One of two side plates that join a robot hand's wrist to the flange on the arm. All positions are in mm, backward from the front wrist screw and from the wrist's centreline.

- Wrist block: polycarbonate, flat side face, M5 screws at 0 and 12.5 on the centreline.
- A shelf of the block supports the rail's palm-side edge 6.5 from the centreline, back to 81.
- Flange: from 94 to 102.5. Two shoulder screws, 4 mm diameter with 6 mm shoulders, at 97.3, ±16.5. They enter the flange by 2 mm and locate it to 0.1°.
- The arm's face at 102.5 must touch the flange only.
- M8 panel connector, for panels up to 5 mm, at 70, 8.5 toward the back of the hand.
- A tie for a 7 mm cable sleeve near 39.
- Load: half of 1.6 N m, bending in the plate's plane.
- See-through, to match the wrist. Five a year.

The shoulder screws settle the thickness: a 6 mm shoulder that enters the flange by 2 mm leaves 4 mm for the plate. Polycarbonate keeps it clear and lets it be cemented to a wrist block of the same plastic. At five a year a milled outline needs no tooling.

The rail is 13 mm high along the wrist and deepens to 43 mm at the flange, where the two screws stand 33 mm apart. Even with the full 0.8 N m at the 13 mm section with the tie hole (82 mm³), the stress is just under 10 MPa. The corners where it deepens toward the back have a 10 mm radius.

The shoulder holes are 4 mm and act as dowel holes; the M5 holes have clearance. The end stops 0.2 mm short of the arm's face. An 8.2 mm hole takes the connector, and a 3.4 mm hole the tie.

The model, in build123d:

```python
"""Outer rail.

The front wrist screw is at x = -78, and x falls toward the flange; y = 0 is the wrist's centreline.
WRIST_Z, TIE_Z and CONNECTOR_Z are heights from the back of the hand, which lies 6.5 above the centreline.
"""

from build123d import *

M3_CLEAR = 3.4
M5_CLEAR = 5.5
M5_HEAD_BORE = 9.5
M5_HEAD_DEEP = 2
CORNER_R = 3.3
RAIL_T, RAIL_H, RAIL_FRONT, RAIL_SCREWS_X = 4, 13, -71.5, (-78, -90.5)
WRIST_Z = -RAIL_H / 2
RAIL_END_H, RAIL_RISE_X = 43, (-123, -166)  # the rails are cemented to the block and its shelf, as one channel, and deepen toward the flange
TIE_X, TIE_Z = -117, -4  # hole in the outer rail for the tie that holds the harness
SHELF_BACK = -159
FLANGE_X = -172
FLANGE_T = 8.5
FIT_D = 4
FIT_X = 3.3
FIT_Z = 16.5
CONNECTOR_X, CONNECTOR_Z, CONNECTOR_HOLE = -148, 2, 8.2  # the supply's panel plug, M8 A to IEC 61076-2-104, in the outer rail
DOWN = (Align.CENTER, Align.CENTER, Align.MAX)


def outline(points):
    """A polygon with rounded corners."""
    area = sum(a[0] * b[1] - a[1] * b[0] for a, b in zip(points, points[1:] + points[:1]))
    with BuildSketch(mode=Mode.PRIVATE) as sketch:
        Polygon(*[p[:2] for p in (points if area > 0 else points[::-1])], align=None)
        for x, y, radius in (p for p in points if len(p) > 2 and p[2]):
            fillet(sketch.vertices().sort_by_distance((x, y, 0))[0], radius)
    return sketch.sketch


def drill(d, deep):
    Cylinder(d / 2, deep, align=DOWN, mode=Mode.SUBTRACT)


def rail_side():
    """y points to the palm side. That edge lies on the shelf, and flares behind it."""
    near, far, end = RAIL_H / 2, RAIL_END_H / 2, FLANGE_X - FLANGE_T + 0.2
    return outline([(RAIL_FRONT, near, 2), (SHELF_BACK - 2, near, CORNER_R), (FLANGE_X + 2, far, 4), (end, far, 2), (end, -far, 2),
                    (RAIL_RISE_X[1], -far, 10), (RAIL_RISE_X[0], -near, 10), (RAIL_FRONT, -near, 2)])


RAIL_END_HOLES = [(FLANGE_X - FIT_X, y) for y in (-FIT_Z, FIT_Z)]
OUTER_RAIL_HOLES = {"hole for the harness tie": (M3_CLEAR, (TIE_X, WRIST_Z - TIE_Z)), "hole for the supply connector": (CONNECTOR_HOLE, (CONNECTOR_X, WRIST_Z - CONNECTOR_Z))}
more_holes = OUTER_RAIL_HOLES
sunk = False

with BuildPart() as part:
    extrude(rail_side(), -RAIL_T)
    with Locations(*((x, 0) for x in RAIL_SCREWS_X)):
        drill(M5_CLEAR, RAIL_T)
        if sunk:
            drill(M5_HEAD_BORE, M5_HEAD_DEEP)
    with Locations(*RAIL_END_HOLES):
        drill(FIT_D, RAIL_T)
    for d, place in more_holes.values():
        with Locations(place):
            drill(d, RAIL_T)

result = part.part
```
